The left upper arm of a reception robot needs a bone from shoulder to elbow. At the top it lies on the outer face of a 41.3 mm square block, held by four M4 on a 40 mm circle about the shoulder axis. The elbow axis is 213 mm below and 8 mm ahead, where a standard servo (40 x 20 mm case, reaching 30 mm above its axis and 10 mm below, M3 ear screws on 48 x 10 mm) rests its ears on a plane 37.6 mm farther out than the block's face; a bearing carrier beside it takes two M3 screws, 16 mm ahead of and behind the elbow axis. A child may tug the hand sideways with 100 N, 480 mm below the shoulder; the cover leaves 60 mm front to back, centred on the shoulder axis, and below the elbow its front curves in to 22 mm from the elbow axis. Ribs in the cover bear on the plate's edges 169 mm below the shoulder. Sixty are made a year.

A single cranked plate reaches both faces with no joint in between. It is laser-cut from 7.94 mm 6061-T6, then bent, drilled and tapped.

The servo window decides the thickness. Beside it, less the carrier's screw holes, 12.4 mm of the 40 mm width remains. If those strips took the whole elbow moment, 100 N × 267 mm, they would see 205 MPa against a yield of 240. The next stock size down, 6.35 mm, would see 320 MPa.

The plate steps outward between 58 and 141 mm below the shoulder. Its inside bend radius is 36 mm, four and a half thicknesses, because 6061-T6 cracks in tight bends.

The top is as wide as the block, and the edges taper forward to centre on the elbow. The servo's ears screw straight into M3 threads in the plate.

CAD program (build123d, mm):

```python
"""Left arm link. x runs outward from the robot's middle, with the block's outer face at 248.5; y runs to the rear and z up, both from the shoulder axis."""

import math
from functools import cache
from build123d import *

ELBOW_Y, ELBOW_DROP = -8, 213  # from the shoulder axis, arm hanging
SHEET = 3.04
HEAVY = 7.94
CLEAR = {3: 3.4, 4: 4.5, 5: 5.5, 6: 6.6, 8: 9}
CHEEK_X = 122
HOUSING_END = 78
ARM_FLANGE = (50, 6)
ARM_PCD = 40
BLOCK = 41.275
BLOCK_L = 41.5
LINK_T, LINK_BEND, LINK_CRANK, LINK_W, LINK_RIB_Z = HEAVY, 36, (-58, -141), 40, -169
SERVO_L = 40
SERVO_W = 20
SERVO_NEAR = 10
SERVO_HOLES = (48, 10)
HORN_TOP = 17
FORK_INSIDE = 46.2
ELBOW_X = 280
BRIDGE_PCD = 32
ARM_FACE = HOUSING_END + 1 + ARM_FLANGE[1]
BLOCK_X = CHEEK_X + ARM_FACE
EARS_X = FORK_INSIDE / 2 - HORN_TOP  # the servo's ears, outward from the middle of the fork that its horn turns


def grid(width, depth, x=0, y=0):
    return [(x + a * width / 2, y + b * depth / 2) for a in (-1, 1) for b in (-1, 1)]


def circle_of(diameter, angles=(45, 135, 225, 315)):
    return [(diameter / 2 * math.cos(math.radians(a)), diameter / 2 * math.sin(math.radians(a))) for a in angles]


def rounds(plane, points, d, depth, mode=Mode.ADD):
    """Round bosses on a plane, in the part that is being built."""
    with BuildSketch(plane) as circles:
        with Locations(*points):
            Circle(d / 2)
    extrude(circles.sketch, amount=depth, dir=plane.z_dir, mode=mode)


def holes(plane, points, d, depth):
    rounds(plane, points, d, depth, Mode.SUBTRACT)


def bent(plane, points, t, radius=None):
    """The edge of a sheet of thickness t, bent along this middle line; the inside radius is t unless it is given."""
    points, radius = [Vector(p) for p in points], radius or t
    ways = [(b - a).normalized() for a, b in zip(points, points[1:])]
    turns = list(zip(points, ways[:1] + ways, ways + ways[-1:]))
    mitres = [Vector(0, 0, 1).cross(a + b) * (t / 2 / (1 + a.dot(b))) for _, a, b in turns]
    with BuildSketch(plane) as edge:
        with BuildLine():
            Polyline(*[p + m for p, m in zip(points, mitres)], *[p - m for p, m in zip(points, mitres)][::-1], close=True)
        make_face()
        for (p, a, b), m in list(zip(turns, mitres))[1:-1]:
            inward = math.copysign(1, a.cross(b).Z)
            fillet(edge.vertices().sort_by_distance(p - m * inward)[0], radius + t)
            fillet(edge.vertices().sort_by_distance(p + m * inward)[0], radius)
    return edge.sketch


def servo_seat(plane, t=SHEET):
    """Window and four tapped M3 for a servo whose ears lie on this plane."""
    middle = SERVO_NEAR - SERVO_L / 2
    with BuildSketch(plane) as seat:
        with Locations((middle, 0)):
            Rectangle(SERVO_L + 0.8, SERVO_W + 0.8)
        with Locations(*grid(*SERVO_HOLES, middle)):
            Circle(3 / 2)
    extrude(seat.sketch, amount=-t, dir=plane.z_dir, mode=Mode.SUBTRACT)


FORK_SERVO = Plane((EARS_X, 0, 0), (0, 0, -1), (1, 0, 0)).location  # the servo's place from the middle of that fork: z outward, long end up
BRIDGE_SCREWS = circle_of(BRIDGE_PCD, (90, 270))


@cache
def make_left_arm_link():
    top, low = BLOCK_X + BLOCK_L + LINK_T / 2, ELBOW_X + EARS_X - LINK_T / 2
    half, straight, end = BLOCK / 2, LINK_RIB_Z + 4, -ELBOW_DROP - 19
    with BuildPart() as link:
        extrude(bent(Plane.XZ, [(top, BLOCK), (top, LINK_CRANK[0]), (low, LINK_CRANK[1]), (low, end - 5)], LINK_T, LINK_BEND), amount=BLOCK, both=True)
        with BuildSketch(Plane.YZ):
            front, back = ELBOW_Y - LINK_W / 2, ELBOW_Y + LINK_W / 2
            Polygon((half, half), (-half, half), (-half, -half), (front, straight), (front, end + 13), (front + 11, end), (back - 11, end), (back, end + 13),
                    (back, straight), (half, -half), align=None)
        extrude(amount=2 * ELBOW_X, mode=Mode.INTERSECT)
        holes(Plane.YZ, circle_of(ARM_PCD), CLEAR[4], 2 * ELBOW_X)
        servo = Plane(Pos(ELBOW_X, ELBOW_Y, -ELBOW_DROP) * FORK_SERVO)
        servo_seat(servo, LINK_T)
        holes(servo, BRIDGE_SCREWS, CLEAR[3], -LINK_T)
    return link.part


result = make_left_arm_link()
```
